A 0.8 kg teaching robot, built from beams on an 8 mm grid, drives at 0.4 m/s into chair legs and other narrow things between its front wheels. Design the piece that meets them.

- Behind it lies a beam 71.8 mm long and 7.8 mm high. Datum: the front face of this beam, at the centre of its first hole. Its nine 4.85 mm holes are 8 mm apart, and the first and last are free for fixing.
- The kit's headed pin is 15.8 mm long and spans two beams. Its head is 5.7 mm across and 0.65 mm thick.
- The front tyres reach 14 mm ahead of the datum and must meet a flat wall first.
- At the middle five grid positions, pupils pin on their own pieces from above or below, and push 4.65 mm axles in from the front.
- Classroom use; 20,000 a year.

The hit carries about 0.06 J (½ × 0.8 × 0.4²), so backing matters more than strength. I make the bumper a bar 71.8 mm long and 7.8 mm deep. Its back lies 0.2 mm from the beam, which supports it along its whole length once it gives.

It is injection moulded in ABS, drafted both ways from the middle. The end holes have 5.8 × 0.7 mm counterbores that sink the pin heads. The middle 39.8 mm stands 1.5 mm further out, so a broad obstacle touches it before the pins. The front is then 9.5 mm ahead of the datum, behind the tyres.

Five 4.85 mm holes run through from the front. Five more, 4.83 mm, cross them vertically and need two slides. The two blank positions are cored from behind to a 2 mm front wall, to avoid thick lumps that would sink.

CAD program (CadQuery, mm):

```python
"""Bumper."""

import math
import cadquery as cq

PITCH = 8
THICK = 7.8
HOLE, HOLE_LEAD = 4.85, 0.3
SIDE_HOLE = 4.83  # the second row of holes, whose core pins shut on those of the first
GRID_CBORE, GRID_CBORE_DEEP = 5.8, 0.7  # smaller where two rows of holes cross
POCKET_BASE, POCKET_EDGE, POCKET_TIP = 2.6, 2.55, 0.75  # the triangular cored pockets between holes
GRID_POCKET_DEEP = 1.2
GRID_CORNER = 1.5
DRAFT = 0.6
BUMPER_PROUD = 1.5


def lean(depth):
    return abs(depth) * math.tan(math.radians(DRAFT))


def turned(*profile):
    """A round body about Z from (radius, z) corners."""
    return cq.Workplane("XZ").polyline(profile).close().revolve(360, (0, 0), (0, 1))


def oblong(wide, high, corner, deep):
    """A block with rounded corners, standing on z = 0 and narrowing upward by the draft."""
    outline = cq.Sketch().rect(wide, high).vertices().fillet(corner)
    return cq.Workplane("XY").placeSketch(outline).extrude(deep, taper=DRAFT)


def pin_hole(cbore, deep, thick=THICK):
    """The kit's hole with a counterbore and a lead-in at each end."""
    floor = thick / 2 - deep
    half = [(HOLE / 2, floor - HOLE_LEAD), (HOLE / 2 + HOLE_LEAD / 4, floor), (cbore / 2 - 0.05, floor), (cbore / 2, thick / 2), (0, thick / 2)]
    return turned(*[(r, -z) for r, z in reversed(half)], *half)


def side_hole(across=THICK, d=SIDE_HOLE):
    """The kit's hole across the pull, along Y."""
    half = [(d / 2, across / 2 - GRID_CBORE_DEEP), (GRID_CBORE / 2, across / 2 - GRID_CBORE_DEEP), (GRID_CBORE / 2, across / 2 + 0.1), (0, across / 2 + 0.1)]
    return turned(*[(r, -z) for r, z in reversed(half)], *half).rotate((0, 0, 0), (1, 0, 0), 90)


def pockets(deep):
    """The two pockets between two holes, sunk from z = 0."""
    return (
        cq.Workplane("XY")
        .polyline([(0, POCKET_TIP), (POCKET_BASE / 2, POCKET_EDGE), (-POCKET_BASE / 2, POCKET_EDGE)])
        .close()
        .extrude(deep, taper=DRAFT)
        .mirror("XY")
        .mirror("XZ", union=True)
    )


def make_bumper():
    """Nine stations: five open ones on a raised middle, and a pin hole at each end.
    The origin is the middle of the first hole, 4.1 mm ahead of the brief's datum; X runs along the row, Y up, Z forward."""
    row = [k * PITCH for k in range(9)]
    middle = row[-1] / 2
    top = THICK / 2 + BUMPER_PROUD

    body = oblong(row[-1] + THICK, THICK, GRID_CORNER, THICK / 2).mirror("XY", union=True).translate((middle, 0, 0))
    raised = oblong(4 * PITCH + THICK, THICK - 0.2, GRID_CORNER, BUMPER_PROUD)
    body = body.union(raised.translate((middle, 0, THICK / 2)))

    pin = pin_hole(GRID_CBORE, GRID_CBORE_DEEP)
    for x in (row[0], row[-1]):
        body = body.cut(pin.translate((x, 0, 0)))

    wide = HOLE / 2 + lean(THICK / 2)
    bore = turned((0, -THICK / 2), (wide, -THICK / 2), (HOLE / 2, 0), (wide, THICK / 2), (0, THICK / 2))
    floor = THICK / 2 - 0.1
    cbore = turned((0, floor), (GRID_CBORE / 2 - lean(top - floor), floor), (GRID_CBORE / 2, top), (0, top))
    side = side_hole()
    for x in row[2:-2]:
        for tool in (bore, cbore, side):
            body = body.cut(tool.translate((x, 0, 0)))

    # the blank stations are cored from behind
    core = oblong(PITCH - 1, 4.6, 1, THICK - 2)
    for x in (row[1], row[-2]):
        body = body.cut(core.translate((x, 0, -THICK / 2)))

    pair = pockets(GRID_POCKET_DEEP)
    for x in row[2:-3]:
        body = body.cut(pair.translate((x + PITCH / 2, 0, top)))
    return body


result = make_bumper()
```
